We need a mower blade with a cutting circle of 220 mm, turning at 3,600 rpm about a vertical axis inside a round guard of 236 mm bore. It is screwed from below to a hub with a flange of 42 mm, a centring pilot of 14 mm and four M4 threads on a 33 mm circle; the screw heads are 2.2 mm high. The hub's face lies 9.5 mm above the plane in which the grass is to be cut, and the screw heads must stay clear of the stubble. The motor may be wired to turn either way. The blade meets wet grass, twigs and the odd stone, and owners expect it to stay sharp. Production is 4,000 a year.

The edges must cut 9.5 mm below the hub, so the blade is dished. It is flat at the hub, slopes down by 8 mm at 18 degrees from a radius of 30 mm, and runs flat again to the tips. With 1.5 mm sheet that puts the edges on the cutting plane and the screw heads 5.8 mm above it.

It is a four-pointed star. The arms are 40 mm wide and taper from a radius of 64 mm to 12 mm at the tip. Both flanks of each point are ground to 22 degrees, so it cuts in either direction.

At speed, the 30 g of arm outside the bend pull with about 0.030 x 0.064 x 377² = 270 N. Even with the full 8 mm offset, that bends the 40 x 1.5 mm section to under 150 MPa, far below what hardened 420 stands.

Laser cutting and a press brake need no die at this number. Hardening follows bending, and grinding comes last.

CAD program (CadQuery, mm):

```python
"""Blade."""

import math
import cadquery as cq

BLADE_D = 220
CLEAR_4 = 4.5
BLADE_T, BLADE_DROOP, BLADE_SLOPE, BLADE_KNEE, BLADE_BEND_R = 1.5, 8, 18, 30, 4
BLADE_ARM_W, BLADE_TIP_W, BLADE_TAPER_X, BLADE_BEVEL, BLADE_ROOT_R = 40, 12, 64, 22, 5
HUB_PILOT_D = 14
HUB_PCD = 33


def tan(degrees):
    return math.tan(math.radians(degrees))


BLADE_TIP_X = math.sqrt((BLADE_D / 2) ** 2 - (BLADE_TIP_W / 2) ** 2)
BLADE_FOOT_X = BLADE_KNEE + BLADE_DROOP / tan(BLADE_SLOPE)
BLADE_LAND, BLADE_BORE = 0.3, HUB_PILOT_D + 0.2


def bent_strip(width):
    """A strip along X, bent down to z = 0 on both sides, with this inside radius at each bend."""
    top = BLADE_DROOP + BLADE_T
    shift = BLADE_T / 2 * tan(BLADE_SLOPE / 2)
    upper = [(BLADE_D / 2, BLADE_T), (BLADE_FOOT_X + shift, BLADE_T), (BLADE_KNEE + shift, top)]
    lower = [(BLADE_KNEE - shift, BLADE_DROOP), (BLADE_FOOT_X - shift, 0), (BLADE_D / 2, 0)]
    points = upper + [(-x, z) for x, z in reversed(upper)] + [(-x, z) for x, z in reversed(lower)] + lower

    def bend_at(*heights):
        return lambda e: abs(e.Center().x) < BLADE_TAPER_X and any(abs(e.Center().z - z) < 1e-4 for z in heights)

    return (
        cq.Workplane("XZ")
        .polyline(points)
        .close()
        .extrude(width / 2, both=True)
        .edges("|Y")
        .filter(bend_at(0, top))
        .fillet(BLADE_BEND_R + BLADE_T)
        .edges("|Y")
        .filter(bend_at(BLADE_T, BLADE_DROOP))
        .fillet(BLADE_BEND_R)
    )


def blade_plan():
    """The star's outline, as a block."""
    arm = [(BLADE_TAPER_X, -BLADE_ARM_W / 2), (BLADE_TIP_X, -BLADE_TIP_W / 2), (BLADE_TIP_X, BLADE_TIP_W / 2), (BLADE_TAPER_X, BLADE_ARM_W / 2)]
    bar = (
        cq.Workplane("XY")
        .polyline(arm + [(-x, -y) for x, y in arm])
        .close()
        .extrude(BLADE_DROOP + 2 * BLADE_T, both=True)
    )
    return (
        bar.union(bar.rotate((0, 0, 0), (0, 0, 1), 90))
        .edges("|Z")
        .filter(lambda e: math.hypot(e.Center().x, e.Center().y) < BLADE_ARM_W)
        .fillet(BLADE_ROOT_R)
    )


def edge_bevel():
    """The steel ground off above one cutting edge."""
    run = cq.Vector(BLADE_TIP_X - BLADE_TAPER_X, (BLADE_ARM_W - BLADE_TIP_W) / 2, 0).normalized()
    a = cq.Vector(BLADE_TAPER_X, -BLADE_ARM_W / 2, 0) - run * 6
    b = cq.Vector(BLADE_TIP_X, -BLADE_TIP_W / 2, 0) + run * 3
    return (
        cq.Workplane(cq.Plane(origin=a, xDir=(a - b).cross(cq.Vector(0, 0, 1)), normal=b - a))
        .polyline([(0, BLADE_LAND), (BLADE_T / tan(BLADE_BEVEL), BLADE_LAND + BLADE_T), (0, BLADE_LAND + BLADE_T)])
        .close()
        .extrude((b - a).Length)
    )


def make_blade():
    """Its cutting edges lie on z = 0."""
    strip = bent_strip(2 * (BLADE_ARM_W / 2 + BLADE_ROOT_R + 1))
    blade = (
        strip.union(strip.rotate((0, 0, 0), (0, 0, 1), 90))
        .intersect(blade_plan())
        .faces(">Z")
        .workplane(origin=(0, 0, 0))
        .hole(BLADE_BORE)
        .faces(">Z")
        .workplane(origin=(0, 0, 0))
        .polarArray(HUB_PCD / 2, 0, 360, 4)
        .hole(CLEAR_4)
    )
    # eight cutting edges: the blade cuts both ways
    bevel = edge_bevel()
    for turn in (0, 90, 180, 270):
        for side in (bevel, bevel.mirror("XZ")):
            blade = blade.cut(side.rotate((0, 0, 0), (0, 0, 1), turn))
    return blade


result = make_blade()
```
